Design the follower that turns a lead screw's rotation into sideways travel of a bar, in a microscope's slide mover. Datum: the bar's back face, midway between the two M2 screws that hold the follower; x along the bar, z towards the lead screw.

- Lead screw: steel, right-hand, nine starts, module 0.3, 45 degree lead angle, 12 mm lead. Axis at y = 0.6, z = 5; pitch radius 1.91 mm, outer radius 2.2 mm.
- M2 screws at x = ±2.4, reaching z = 1.7.
- The bar has a pocket 0.7 mm deep, and a guide tongue 1.9 mm thick lies on the bar. Both have the same opening, x = -13.05 to 4.85 and 3.5 mm wide, with 1.15 mm corners.
- Beyond the tongue is a closed channel in the arm, 3.8 mm wide, 64.5 mm long, its floor at z = 3.8. Its ends must stop the follower after 60 mm.
- Forced against a stop, the screw pushes with 157 N.
- Lost motion under 0.2 mm. Greased. 1,500 a year.

The channel is 64.5 mm long and the travel 60 mm, so the part that enters it is 4.5 mm long. That block carries the teeth and also meets the channel's ends. When the knob is forced, the 157 N along the screw passes from teeth to stop inside this one block, not through the M2 screws.

The teeth are those of a short rack, slanted at 45 degrees to match the screw, so they bear along lines and not at points. Their tips stand at z = 3.39, and 4.5 mm holds about three pitches of 1.33 mm. The mesh cannot be adjusted, so I cut in 0.05 mm of backlash.

The base is 17.8 x 3.4 mm and sits 0.7 mm deep in the bar's pocket, which locates it and takes the slanted teeth's sideways thrust. The extra depth also gives the M2 threads 2.4 mm of engagement.

I mill the blank from brass, which runs well on a steel screw, and mill the gaps between the teeth with a form cutter, fed straight along their 45 degree slant. The 1.1 mm corners suit a milled pocket.

CAD program (OpenSCAD, mm):

```openscad
// Half nut.

$fn = 96;
eps = 0.01;

CORNER_R = 1.1;  // milled corners
M2 = 2;
STAGE = 5.5;
DECK = STAGE + 10.2;
SPIGOT_L = 4;
THRUST_L = 0.8;
TEETH_AT = SPIGOT_L + THRUST_L;  // start of the screw's teeth, from the arm's end face
MODULE = 0.3;
PRESSURE_ANGLE = 20;
BACKLASH = 0.05;
STARTS = 9;
HELIX = 45;
SCREW_PITCH = PI * MODULE / sin(HELIX);
LEAD = STARTS * SCREW_PITCH;
SCREW_PITCH_R = MODULE * STARTS / 2 / cos(HELIX);
ARM_X = -42;
ARM_H = 10;
ARM_Z = DECK - ARM_H / 2;
SCREW_Y = 5;
WAY_Z = DECK - 4.4;
SLIDER_X = -5;
NUT_HOLES = [[-2.4, 0], [2.4, 0]];
SLIDER_T = 1.9;
SUNK = 0.7;
NUT_ENDS = [-13, 4.8];
NUT_W = 3.4;
NUT_TEETH_L = 4.5;
NUT_T = SCREW_Y - SCREW_PITCH_R + MODULE;

// Remainder that is never negative
function wrap(a, period) = a - period * floor(a / period);

NUT_GAP_X = NUT_ENDS[0] + wrap(
    ARM_X + TEETH_AT + 0.75 * LEAD - (WAY_Z - ARM_Z) / tan(HELIX) - SLIDER_X - NUT_ENDS[0],
    SCREW_PITCH);

// A rectangle between four limits, with round corners
module span(x0, x1, y0, y1, radius) {
    hull()
        for (x = [x0 + radius, x1 - radius], y = [y0 + radius, y1 - radius])
            translate([x, y]) circle(radius);
}

// The gap between two rack teeth; y runs from the tips to the root
module rack_gap() {
    slope = tan(PRESSURE_ANGLE);
    half = PI * MODULE / 4 + BACKLASH / 2;
    tip = half + MODULE * slope;
    root = half - 1.25 * MODULE * slope;
    depth = 2.25 * MODULE;
    polygon([[tip, -eps], [tip, 0], [root, depth],
             [-root, depth], [-tip, 0], [-tip, -eps]]);
}

module nut_outline(end = NUT_ENDS[1]) {
    span(NUT_ENDS[0], end, -NUT_W / 2, NUT_W / 2, CORNER_R);
}

// A short rack whose teeth slant at the screw's lead angle; z = 0 is the bar's back
module nut() {
    difference() {
        union() {
            translate([0, 0, -SUNK])
                linear_extrude(SUNK + SLIDER_T) nut_outline();
            linear_extrude(NUT_T) nut_outline(NUT_ENDS[0] + NUT_TEETH_L);
        }
        for (i = [-2 : 5])
            translate([NUT_GAP_X + i * SCREW_PITCH, 0, NUT_T])
                rotate([-90, 0, HELIX - 90])
                    linear_extrude(2 * NUT_W, center = true) rack_gap();
        for (p = NUT_HOLES)
            translate([p[0], p[1], -SUNK - eps])
                cylinder(h = SUNK + SLIDER_T + 2 * eps, r = M2 / 2);
    }
}

nut();
```
